This is the middle housing section of a 60 mm servo motor. It holds the wound stator and carries its heat and torque away. Distances run back from its front face.
- Stator stack: steel, 54.08 mm diameter, from 9 to 64 mm. It must stay gripped at 90 °C against 3.82 N m and must not slide rearward.
- Front neighbour: spigot 53.96 mm, 3.2 mm long. Rear neighbour: spigot 52.96 mm, 2 mm long, its shoulder 74.5 mm back.
- Four M3 tie screws pass through on a 60 mm circle, at 60, 150, 240 and 330 degrees.
- Four M5 screw heads, 8.5 mm wide, need a free way along the outside, 35 mm off the axis at 45 degrees and every quarter turn.
- A cable outlet with a 9.1 mm round spigot sits flat on the top side (90 degrees), centred 71.7 mm back.
- Motors stand at 65 mm pitch. Copper losses are about 45 W when hot.
- 20,000 a year.

The section is the same from end to end, so I extrude it in 6063-T6, saw it to 74.5 mm and bore it. Four 38 mm flats make it 60 mm wide. Between them a 59 mm round body leaves 1.25 mm beside the M5 heads. The tie-screw holes, 3.4 mm wide, are extruded with the section and need no 74 mm drilling. Four more equal voids stay empty.

The bore is 54.00 mm, so the stack is held by 0.08 mm of shrink. Aluminium outgrows steel by about 0.04 mm at 90 °C, and the remaining 0.04 mm gives some 4.7 MPa under the plain 2.5 mm wall in the corners. At 0.15 friction that holds 0.15 × 4.7 × π × 54² × 55 / 2, about 178 N m, so no key is needed.

Behind the stack the bore steps down to 53 mm. The 0.5 mm shoulder stops the stack, and the same bore centres the rear spigot. A 9.2 mm wide notch, open to the rear edge, lets the cable in.

The part in OpenSCAD (millimetres):

```openscad
/*
Stator frame.

The front face is z = 0, the rear lies toward -z and the top side toward +y.
Sizes that end in _Z are places from the motor's mounting face, 11.5 ahead of the front face.
*/

$fn = 192;

LEAD_IN = 0.4;  // chamfer of bores, spigots and seats
CLEAR = [[2, 2.3], [2.5, 2.9], [3, 3.4]];
SIDE = 60;
FLAT = 38;  // width of each side between the corner reliefs
BARREL_D = 59;  // the round body in the corners
RIB_R = 1.5;
FRAME_Z = -11.5;
PLATE_Z = -86;
FRAME_L = FRAME_Z - PLATE_Z;
RIB_PCD = 60;  // one void in each corner rib; those at COVER_ANGLES stay empty
COVER_ANGLES = [for (k = [0:3]) 30 + 90 * k];
TIE_ANGLES = [for (k = [0:3]) 60 + 90 * k];
TIE_M = 3;
STATOR_OD = 54;
STACK_Z = -20.5;
SHEET_T = 0.5;
SHEETS = 110;
STACK_L = SHEETS * SHEET_T;  // stacked to this length within 0.3, with as many sheets as strip and varnish allow; 1.1 is free ahead of the winding
STACK_END_Z = STACK_Z - STACK_L;
FRAME_REAR_BORE = 53;  // its step stops the stack
LEAD_WAY_W = 9.2;
GLAND_Z = -83.2;
eps = 0.01;

// The motor's section: four flats, with the round body showing in the corner reliefs.
module body_outline() {
    offset(r = RIB_R) offset(delta = -RIB_R)
        offset(r = -RIB_R) offset(delta = RIB_R)
            union() {
                square([SIDE, FLAT], center = true);
                square([FLAT, SIDE], center = true);
                circle(d = BARREL_D);
            }
}

module frame_bore() {
    step_z = STACK_END_Z - FRAME_Z;
    rotate_extrude()
        polygon([
            [0, eps],
            [STATOR_OD / 2 + LEAD_IN + eps, eps],
            [STATOR_OD / 2, -LEAD_IN],
            [STATOR_OD / 2, step_z],
            [FRAME_REAR_BORE / 2, step_z],
            [FRAME_REAR_BORE / 2, -FRAME_L + LEAD_IN],
            [FRAME_REAR_BORE / 2 + LEAD_IN + eps, -FRAME_L - eps],
            [0, -FRAME_L - eps]
        ]);
}

// Slot for the leads, open to the rear.
module lead_way() {
    translate([0, SIDE / 2 + eps, GLAND_Z - FRAME_Z - LEAD_WAY_W / 2])
        rotate([90, 0, 0])
            linear_extrude(height = SIDE / 4 + eps)
                hull()
                    for (s = [-1, 1])
                        translate([0, s * LEAD_WAY_W / 2])
                            circle(d = LEAD_WAY_W);
}

module frame() {
    difference() {
        translate([0, 0, -FRAME_L])
            linear_extrude(height = FRAME_L)
                body_outline();

        // extruded voids
        for (a = concat(TIE_ANGLES, COVER_ANGLES))
            rotate([0, 0, a])
                translate([RIB_PCD / 2, 0, -FRAME_L - eps])
                    cylinder(d = lookup(TIE_M, CLEAR), h = FRAME_L + 2 * eps);

        frame_bore();
        lead_way();
    }
}

frame();
```
